- It stops a UAV's wing panel sliding off its tubes, and lets go when a finger presses it. The tubes carry all flight loads.
- Datum: the seam between fuselage stub and wing, at the upper skin; outboard is positive; mm.
- The stub ends in a rib 3 thick (−3 to 0), notched to 3.1 under the skin. The catch hooks behind its inboard face.
- Room in the wing: a pocket 50 long, 24.5 wide and 10.1 deep, in which the latch is bonded. Room in the stub: 22 long, 5.2 deep.
- The top must lie flush with the skin.
- Load: the 0.6 kg panel hanging when the aircraft is carried on its side, 6 N.
- The panel has up to 0.3 of play on its tubes.
- Release with one finger, under 25 N, and no damage if pressed hard.
- Outdoors; 100 a year.

One piece can be lever, spring and catch. A 3 mm thick lever, 70 mm long and 24 mm wide, stands on a flexing web 30 mm outboard of the seam, above a foot that is glued into the pocket.

The barb overlaps the rib by 1.1 mm. The lever must lift it by that plus 0.85 mm, which covers play and the lever's own bending. Over 33 mm that is a turn of 0.059 rad. In a web 1.8 mm thick and 5.6 mm high it strains the surface by 1.8 × 0.059 / (2 × 5.6) = 0.95%, or up to 1.2% as the fillets shorten it, which PETG stands. At a modulus of 2 GPa it takes about 13 N on the outer end.

A lug under that end meets a post after 1.2 mm, so a hard press cannot overbend the web. The latch is printed on its side, so the layers run along lever and web, and bending does not pull them apart.

The model, in build123d:

```python
"""Wing latch."""

from collections import namedtuple
from build123d import *

GLUE = 0.1  # bond line
ROOT_RIB = 3
Latch = namedtuple("Latch", "inner outer width pivot web rib clear")  # lengths each side of the seam; place and thickness of the flexing web; rib that the barb hooks behind; lift past the barb's height
WING_LATCH_CLEAR = 0.85
WING_LATCH = Latch(21, 49, 24, 30, 1.8, ROOT_RIB, WING_LATCH_CLEAR)
LEVER_T = 3
LATCH_WEB_H = 5.6
LATCH_FOOT = 1.5
LATCH_BARB = 1.1
LATCH_PLAY = 0.25
LATCH_DEEP = LEVER_T + LATCH_WEB_H + LATCH_FOOT
PIVOT_DEEP = LEVER_T + LATCH_WEB_H / 2


def latch_lift(latch):
    """The angle, in radians, through which the lever rocks until its barb is clear."""
    return (LATCH_BARB + latch.clear) / (latch.pivot + latch.rib)


latch = WING_LATCH

under, foot, stop_x = -LEVER_T, LATCH_FOOT - LATCH_DEEP, latch.outer - 2.5
hook, tooth = -latch.rib - LATCH_PLAY, under - GLUE - LATCH_BARB
stroke = latch_lift(latch) * (latch.outer - latch.pivot) + 0.1
lug, post = stroke / 2 - PIVOT_DEEP, -stroke / 2 - PIVOT_DEEP
with BuildPart() as piece:
    with BuildSketch(Plane.XZ) as profile:
        Polygon((latch.outer, 0), (-latch.inner, 0), (-latch.inner, under + 0.6), (-latch.inner + 1.5, under), (hook - 5, under), (hook - 1.2, tooth), (hook, tooth), (hook, under),
                (stop_x, under), (stop_x, lug), (latch.outer, lug), align=None)
        Polygon((0, foot), (0, -LATCH_DEEP), (latch.outer, -LATCH_DEEP), (latch.outer, post), (stop_x, post), (stop_x, foot), align=None)
        with Locations((latch.pivot, -PIVOT_DEEP)):
            Rectangle(latch.web, LATCH_WEB_H)
        fillet([v for v in profile.vertices() if abs(v.X - latch.pivot) < latch.web], 0.5)
    extrude(amount=latch.width / 2, both=True)

result = piece.part
```
